Some users crane a 75 kg workboat from a quay by four M8 × 30 eye bolts, which are screwed in upright from above. Below each bolt lies the flat top of an aluminium frame member, 30 mm wide and 8 mm thick; with that top as datum, a skin and strip 3.5 mm thick in all, with a 12 mm hole, start 46.7 mm higher, and the edge of a solar panel runs 24 mm to one side of the bolt's axis. What is needed is the piece between frame and bolt, for 370 N upward and 370 N sideways at the eye, 70 mm above the datum, in wet surroundings; 200 a year.

The bolt must pull on the frame and not on the thin skin, so I put a solid post with a thread between them. It is sawn from 20 mm round bar of 6061-T6 and welded to the frame; the thread is cut afterwards, so welding can't distort it.

At 46 mm long it ends 0.7 mm under the strip. The skin lies free until the eye bolt is tightened, and then has firm metal beneath it. The M8 thread is 28 mm deep. After 3.5 mm of skin and strip and the gap, the 30 mm bolt reaches about 26 mm into it, so it can't bottom. The tap drill goes to 32 mm, which leaves 14 mm of solid foot above the weld.

The sideways pull gives 370 × 70 = 26 N m at the foot. On a 20 mm round that is 33 MPa, modest even for metal softened by the weld. The radius of 10 mm also keeps clear of the panel.

The model, in build123d:

```python
"""Hoist socket."""

import math
from build123d import *

ON_BASE = (Align.CENTER, Align.CENTER, Align.MIN)
TOP_Z = 525
SKIN_T = 1.5
STRIP_T = 2
ROOF_Z = 519
PANEL_T = 2
BACKING_T = 1.2  # the sheet under the solar panel
BAR = 20
RIB_DEPTH = PANEL_T + BACKING_T
PURLIN_Z = ROOF_Z - RIB_DEPTH - 1.5 * BAR
CAP_T = 8
SPACER_T = 1
HOIST_D = 20
HOIST_THREAD_L = 28
HOIST_DRILL, HOIST_DRILL_L = 6.8, 32
CAP_Z = PURLIN_Z - BAR / 2 - SPACER_T - CAP_T
HOIST_L = math.floor(TOP_Z - SKIN_T - STRIP_T - CAP_Z - CAP_T)

with BuildPart() as socket:
    Cylinder(HOIST_D / 2, HOIST_L, align=ON_BASE)
    with Locations((0, 0, HOIST_L)):
        CounterBoreHole(HOIST_DRILL / 2, 8 / 2, HOIST_THREAD_L, HOIST_DRILL_L)  # M8

result = socket.part
```
